Robots need something to hit when an axis runs past its limit. This is that piece, one at each end of two axes, and it is thrown away after a crash.

- It stands on a flat steel or iron seat with an Ø8 hole, 14 mm deep.
- The striking face lies 32 mm from the seat at first contact. The striker is an Ø28 pin on one axis and the flat side of a dog, 26 mm wide, on the other.
- It must stay whole under 31 kN, the most that a drive and the arm's weight can press.
- It must absorb 540 J.
- The parts behind it bear up to 70 kN.
- Needed: 1,200 a year.

The buffer has to be rigid up to 31 kN and then give way at less than the 70 kN that the parts behind it bear. A soft metal slug can do that, though its force nearly doubles as it hardens and spreads. Half-hard aluminium 1050 flows at 105 to 130 MPa, so Ø20, or 314 mm², starts to yield at 33 kN. That is only just above the static load, but a thicker slug would pass more force to the structure.

Crushed by 11 mm, the slug spreads to about 314 x 32 / 21 = 480 mm² and pushes back with some 62 kN before friction. The mean of 33 and 62 kN over 11 mm is about 520 J, so the stroke is about right. A crash trial must confirm it.

The body is 32 mm long and rests on its shoulder, so the load never passes through the glue that holds the spigot. The spigot is 7.92 mm in diameter and 10 mm long, turned in one piece with the body.

The model, in build123d:

```python
"""Large buffer."""

from dataclasses import dataclass
from build123d import *

CENTRE = ((0, 0),)
PLAY = 0.04


@dataclass(frozen=True)
class Holes:
    """Like holes in a face whose normal points out of the metal. kind: drill, tap, fine (tapped 1.5) or ream; head: a counterbore's diameter and depth."""

    face: Plane
    at: tuple
    d: float
    depth: float
    kind: str = "drill"
    through: bool = False
    head: tuple = ()

    def places(self, lift=0):
        return [self.face.location * Pos(u, v, lift) for u, v in self.at]


@dataclass(frozen=True)
class Buffer:
    """A slug of soft aluminium that a crash upsets, and that is then changed. It stands on its shoulder; retaining compound keeps its spigot in a drilled hole."""

    d: float
    high: float
    spigot: float
    deep: float

    def hole(self, face):
        return Holes(face, CENTRE, self.spigot, self.deep + 4)


LARGE_BUFFER = Buffer(20, 32, 8, 10)


def outline(points):
    """A face through corners (u, v), or (u, v, radius) where they are rounded."""
    points = list(points)
    if sum(a[0] * b[1] - a[1] * b[0] for a, b in zip(points, points[1:] + points[:1])) < 0:
        points.reverse()
    with BuildSketch() as sketch:
        Polygon(*(p[:2] for p in points), align=None)
        for u, v, radius in (p for p in points if len(p) > 2):
            fillet(sketch.vertices().sort_by_distance((u, v, 0))[0], radius)
    return sketch.face()


def turn(profile, on=Plane.XY, mode=Mode.ADD):
    """Revolves a profile of (radius, height) about the plane's normal."""
    half = Plane(on.origin, x_dir=on.x_dir, z_dir=-on.y_dir)
    revolve(half * outline(profile), Axis(on.origin, on.z_dir), mode=mode)


def buffer_profile(buffer):
    r, spigot = buffer.d / 2, buffer.spigot / 2 - PLAY
    return [(0, -buffer.deep), (spigot - 0.5, -buffer.deep), (spigot, 0.5 - buffer.deep), (spigot, 0), (r, 0), (r, buffer.high - 0.5), (r - 0.5, buffer.high), (0, buffer.high)]


profile = buffer_profile(LARGE_BUFFER)

with BuildPart() as piece:
    turn(profile)

result = piece.part
```
